Under a robot vacuum, a brush roller 38 mm across and 154 mm long needs a lower housing that the owner can pull off by hand to clear hair, and that leads dust to a port and rides over 10 mm sills. From the roller's middle (x along it, y forward, mm) the floor is at z -19; the floating cradle above ends at z 0, x ±84.5 and y ±22, with ledges at x ±58, 10 wide, reaching y ±24 and z 10; the roller's 13 x 5 bearing lies at x -87.7 to -82.7 and a fixed 19.6 collar at x 80 to 84.5. The port's sill is 58 wide at y -49, z 7, in the rear wall of the cradle's throat, which is 64 wide inside and open below; a rubber strip 160 x 10.5 x 1 must wipe the floor behind the roller, and the underside is open from y -26 (-52 within x ±35) to 27.8; 100,000 a year.

The guard is moulded in ABS, which is stiff and springy enough for clips. Its bottom runs 3 mm above the floor, and the roller reaches through a mouth 160 x 28 mm. Within the mouth's edge the roller is at most 25 mm wide, so it has room.

Behind the mouth, a ramp rises at 32 degrees to the port's sill, and its underside carries the rubber strip. The front slopes as steeply, and six fins carry the slope on to y 27, so a sill lifts the guard instead of catching it.

Half seats at the ends close round the bearing and the collar.

Four sprung arms hook over the ledges with 0.6 mm barbs, ramped both ways so that a firm pull frees them. An arm is 1.4 mm thick and stands free for about 10.5 mm up to the barb: 1.5 x 1.4 x 0.6 / 10.5² = 1.1 % strain, low enough to repeat. Tapered mould pins form the barbs through windows beneath them.

CAD program (CadQuery, mm):

```python
"""Roller guard. The origin lies on the floor, under the middle of the roller's length and 24 mm behind its axis, which runs at z 19."""

import math
import cadquery as cq

DRAFT = 0.5
SHUT_OFF = 3.5  # lean of the faces on which cavity and core meet
WALL, THIN, RIB = 2, 1.8, 1.4
BLEND = WALL / 2
PLAY = 0.3
FAR = 200  # beyond the body
BEARING_D = 13
BEARING_W = 5
ROLLER_Y = 24
ROLLER_R = 19
ROLLER_HALF = 77
TROUGH_R, TROUGH_HALF, THROAT_HALF, THROAT_Y, THROAT_Z = 22, 84.5, 32, -27, (26, 42)
SEAT_END = -89.5
GUARD_Z = 3
MOUTH_HALF = 14
FIN_X = (15, 43, 74)
FIN_Y = 51
CATCH_X, CATCH_W, CATCH_OUT, CATCH_Z, BARB = 58, 10, 2, 29, 0.6
DRIVE_COLLAR = 19.6

IDLE_SEAT = WALL - TROUGH_HALF - 0.2  # inner face of the idle bearing


def outline(points):
    return cq.Workplane("YZ").polyline(points).close()


def rounds(diameter, x=0):
    """A circle about the roller's axis."""
    return cq.Workplane("YZ", origin=(x, ROLLER_Y, ROLLER_R)).circle(diameter / 2)


def lying(section, x0, x1, start, end, draft=DRAFT):
    """A section along x; its ends have draft from one height to another."""
    lean = abs(end - start) * math.tan(math.radians(draft))
    span = (
        cq.Workplane("XZ")
        .polyline([(x0, start), (x1, start), (x1 - lean, end), (x0 + lean, end)])
        .close()
        .extrude(FAR, both=True)
    )
    return section.extrude(FAR, both=True).intersect(span)


def catches(start, end, margin=0):
    """The guard's four catches, from one distance beyond the trough to another, as high as the rim."""
    reach = TROUGH_R + (start + end) / 2
    return (
        cq.Workplane("XY", origin=(0, ROLLER_Y, ROLLER_R - WALL))
        .rarray(2 * CATCH_X, 2 * reach, 2, 2)
        .rect(CATCH_W + 2 * margin, end - start + 2 * margin)
        .extrude(WALL)
    )


def trough(inset, low, high, section):
    return lying(section, inset - TROUGH_HALF, TROUGH_HALF - inset, low, high)


RAMP_FOOT, RAMP_HEAD = ROLLER_Y - MOUTH_HALF - 1, THROAT_Y + WALL + 2 * PLAY
RAMP_SLOPE = (THROAT_Z[0] - GUARD_Z - WALL) / (RAMP_FOOT - RAMP_HEAD)


def slope_z(reach, lift=0):
    """Height of the guard's sloping underside, so far before or behind the roller's axis."""
    return GUARD_Z + lift + (reach + RAMP_FOOT - ROLLER_Y) * RAMP_SLOPE


def guard_section(inset):
    r, lift, lean = TROUGH_R - inset, WALL * (inset > 0), 0.2
    half = [
        (r, ROLLER_R + lift),
        (r - lean, slope_z(r - lean, lift)),
        (ROLLER_Y - RAMP_FOOT + (inset - lift) / RAMP_SLOPE, GUARD_Z + inset),
    ]
    return outline([(ROLLER_Y + y, z) for y, z in half] + [(ROLLER_Y - y, z) for y, z in half[::-1]])


def ramp(lift):
    """Side view of all that lies above the ramp from the floor to the bin, or above a line under it."""
    return outline([
        (RAMP_HEAD, THROAT_Z[0] + lift),
        (RAMP_FOOT, GUARD_Z + WALL + lift),
        (RAMP_FOOT, FAR),
        (RAMP_HEAD, FAR),
    ])


guard = trough(0, ROLLER_R, GUARD_Z, guard_section(0))
guard = guard.union(trough(TROUGH_HALF - THROAT_HALF - WALL, ROLLER_R, GUARD_Z, ramp(-WALL)))

root = ROLLER_Y + TROUGH_R - 1
fin = [(root, slope_z(root - ROLLER_Y)), (FIN_Y, slope_z(FIN_Y - ROLLER_Y)), (FIN_Y, ROLLER_R), (root, ROLLER_R)]
for x in [side * x for x in FIN_X for side in (-1, 1)]:  # fins carry the slope on, up to the bottom cover
    guard = guard.union(lying(outline(fin), x - RIB / 2, x + RIB / 2, ROLLER_R, GUARD_Z))

# the roller's room, with its corners rounded, all but those of its open side
room = trough(WALL, ROLLER_R + WALL, GUARD_Z, guard_section(THIN)).edges("not >Z").fillet(BLEND)
guard = guard.cut(room)
guard = guard.cut(trough(TROUGH_HALF - THROAT_HALF + PLAY, ROLLER_R, GUARD_Z, ramp(0)))

# the ramp's end stands in the cradle's throat, and narrows upward
tongue_room = (
    cq.Workplane("XY", origin=(0, 0, ROLLER_R))
    .center(0, (RAMP_HEAD - PLAY) / 2)
    .rect(2 * (THROAT_HALF - PLAY), PLAY - RAMP_HEAD)
    .extrude(THROAT_Z[0] - ROLLER_R, taper=SHUT_OFF)
)
tongue = (
    outline([
        (RAMP_HEAD, THROAT_Z[0] - WALL),
        (RAMP_FOOT, GUARD_Z),
        (RAMP_FOOT, GUARD_Z + WALL),
        (RAMP_HEAD, THROAT_Z[0]),
    ])
    .extrude(FAR, both=True)
    .intersect(tongue_room)
)
guard = guard.union(tongue)

mouth = (
    cq.Workplane("XY", origin=(0, ROLLER_Y, GUARD_Z))
    .rect(2 * (ROLLER_HALF + 3), 2 * MOUTH_HALF)
    .extrude(THIN)
    .edges("|Z")
    .fillet(1)
)
guard = guard.cut(mouth)

# half seats for the idle bearing and for the collar of the drive
crown = ROLLER_R - BEARING_D
guard = guard.union(lying(rounds(BEARING_D + 2 * THIN), SEAT_END, 1 - TROUGH_HALF, ROLLER_R, crown))
guard = guard.cut(lying(rounds(BEARING_D), IDLE_SEAT - BEARING_W - 0.15, -ROLLER_HALF, ROLLER_R, crown))
guard = guard.cut(rounds(DRIVE_COLLAR + 0.2, ROLLER_HALF).extrude(TROUGH_HALF + 1 - ROLLER_HALF))

guard = guard.union(catches(1, CATCH_OUT - 0.4, WALL))
guard = guard.cut(catches(CATCH_OUT - BARB - 0.7, CATCH_OUT + 0.2))

# sprung arms; their barbs are ramped both ways, so that a firm pull frees the guard
hook = [
    (0.2, ROLLER_R - WALL),
    (1.6, ROLLER_R - WALL),
    (1.4, CATCH_Z + 3.4),
    (0.4, CATCH_Z + 3.4),
    (-BARB, CATCH_Z + 0.9),
    (-BARB, CATCH_Z + 0.55),
    (0.08, CATCH_Z - 0.13),
]
for way in (-1, 1):
    side_view = [(ROLLER_Y + way * (TROUGH_R + CATCH_OUT + y), z) for y, z in hook]
    for x in (-CATCH_X, CATCH_X):
        guard = guard.union(
            lying(outline(side_view), x - CATCH_W / 2, x + CATCH_W / 2, ROLLER_R - WALL, CATCH_Z + 4, SHUT_OFF)
        )

result = guard
```
